This bracket hangs a pan motor under a deck and clamps the outer ring of the turntable's bearing. Heights are from that ring's underside, on the pan axis.

- The bearing's seat, 24.0 mm across, runs on 2.5 mm below the ring, opening 0.5 degrees a side. Touch the ring only outside 21 mm.
- Deck underside: +3.5. Three 2.2 × 6.5 screws with 4.2 mm heads rise into bosses level with it, at 24.5 mm radius, at the front and 135 degrees to each side.
- A collar, 17.6 mm across, turns below the bearing; its screw heads reach −3.8.
- Motor: mounting face at −6.1, pilot 9 mm across, ears 0.8 mm thick. Two 2.9 × 9.5 screws from below, 35 mm apart, lie on a line 8 mm behind the axis. Its shaft must centre itself in the collar.

Peak torque is 34 mN m. Indoors, 100,000 a year.

One ABS moulding does both jobs. Its plate is 1.8 mm thick, which fills the height from the motor's face to 0.5 mm under the turning screw heads.

A ring stands 4.3 mm up from the plate into the bearing's seat, a light press with 0.04 mm of grip, and bears on the outer ring alone. Three towers take the deck screws. They stop 0.2 mm short of the deck, so the screws clamp the bearing before the towers touch. Each tower is bored from below to a 1.6 mm floor, which leaves 4.7 mm of screw in the boss above.

The pilot's hole is 9.2 mm. The motor can float 0.1 mm each way until its shaft is home, and is then tightened. Bosses 7.5 mm high give its screws enough thread, and end 0.3 mm under the deck.

The model, in FreeCAD:

```python
"""Motor carrier. The origin is on the pan axis, 60.3 mm below the underside of the bearing's outer ring; z points up and y to the front."""

import math
import FreeCAD as App
import Part
from FreeCAD import Vector

DRAFT, RIB_DRAFT, SEAT_DRAFT = 1, 0.6, 0.5
LEAD_IN = 0.4
LIGHT_GRIP = 0.04
SEAT_GRIP = 0.09
BIG_PILOT = 2.3
BIG_BOSS = 6
SMALL_CLEAR = 2.4
DECK_Z = 65.8
DECK_T = 2
BEARING_D = 24
BEARING_W = 5
BEARING_Z = 60.3
OUTER_SHOULDER_D = 21.6
NIP = 0.2  # the towers stop this much short of the deck, so that their screws clamp the bearing's outer ring
PILOT_PLAY = 0.2
CARRIER_Z, CARRIER_T, CARRIER_EDGE, MOTOR_BOSS_H = 54.2, 1.8, 4.5, 7.5
TOWER_R, TOWER_ANGLES, TOWER_D, TOWER_BORE, TOWER_FLOOR = 24.5, (90, 225, 315), 7.4, 4.6, 1.6
CAN_OFFSET = 8
EAR_PITCH = 35
PILOT_D = 9
BEARING_TOP = BEARING_Z + BEARING_W
DECK_UNDER = DECK_Z - DECK_T
MOTOR_SCREWS = [(side * EAR_PITCH / 2, -CAN_OFFSET) for side in (-1, 1)]


def polar(r, angle):
    return r * math.cos(math.radians(angle)), r * math.sin(math.radians(angle))


def lean(height, angle=DRAFT):
    """How far a drafted wall of that height leans."""
    return height * math.tan(math.radians(angle))


def seat_r(z):
    """The radius of the bearing's seat at height z."""
    return (BEARING_D - SEAT_GRIP) / 2 + lean(BEARING_TOP - z, SEAT_DRAFT)


CARRIER_SCREWS = [polar(TOWER_R, angle) for angle in TOWER_ANGLES]


def section(points):
    """A closed outline on the XZ plane."""
    corners = [Vector(x, 0, z) for x, z in points]
    return Part.Face(Part.makePolygon(corners + corners[:1]))


def pilot_hole(d, depth):
    """The cored hole for a thread-forming screw, along +z from its mouth, with a lead-in and draft."""
    mouth = d / 2 + 0.03
    profile = section([(0, 0), (mouth + 0.3, 0), (mouth, 0.3), (mouth - lean(depth, RIB_DRAFT), depth), (0, depth)])
    return profile.revolve(Vector(0, 0, 0), Vector(0, 0, 1), 360)


top, spigot, pilot = CARRIER_Z + CARRIER_T, seat_r(BEARING_Z - 0.3) + LIGHT_GRIP / 2, (PILOT_D + PILOT_PLAY) / 2
nose, (ear_x, ear_y), tail_y = CARRIER_SCREWS[0], MOTOR_SCREWS[1], CARRIER_SCREWS[2][1]
outline = [Vector(x, y, CARRIER_Z) for x, y in (nose, (-ear_x, ear_y), (-ear_x, tail_y), (ear_x, tail_y), (ear_x, ear_y))]
plate = Part.Face(Part.makePolygon(outline + outline[:1])).makeOffset2D(CARRIER_EDGE).extrude(Vector(0, 0, CARRIER_T))

# The ring is a light press in the bearing's own seat, and clamps the outer ring.
# The motor's pilot floats in its hole, so that the shaft finds its place in the collar before the motor's screws are tightened
inner = OUTER_SHOULDER_D / 2 - 0.4
ring = section([(inner - 0.1, top), (seat_r(top) + LIGHT_GRIP / 2, top), (spigot, BEARING_Z - 0.3), (spigot - 0.3, BEARING_Z), (inner + 0.3, BEARING_Z)])
solids = [ring.revolve(Vector(0, 0, 0), Vector(0, 0, 1), 360)]
holes = [
    Part.makeCylinder(pilot, CARRIER_T, Vector(0, 0, CARRIER_Z)),
    Part.makeCone(pilot + LEAD_IN, pilot, LEAD_IN, Vector(0, 0, CARRIER_Z)),
]

for x, y in MOTOR_SCREWS:
    solids.append(Part.makeCone(BIG_BOSS / 2 + lean(MOTOR_BOSS_H), BIG_BOSS / 2, MOTOR_BOSS_H, Vector(x, y, top)))
    holes.append(pilot_hole(BIG_PILOT, CARRIER_T + MOTOR_BOSS_H).translated(Vector(x, y, CARRIER_Z)))

height = DECK_UNDER - NIP - CARRIER_Z
for x, y in CARRIER_SCREWS:
    base = Vector(x, y, CARRIER_Z)
    solids.append(Part.makeCone(TOWER_D / 2 + lean(height), TOWER_D / 2, height, base))
    holes.append(Part.makeCone(TOWER_BORE / 2 + lean(height), TOWER_BORE / 2, height - TOWER_FLOOR, base))
    holes.append(Part.makeCylinder(SMALL_CLEAR / 2, height, base))

carrier = plate.multiFuse(solids).removeSplitter()
for hole in holes:
    carrier = carrier.cut(hole)

result = carrier.removeSplitter()
Part.show(result)
```
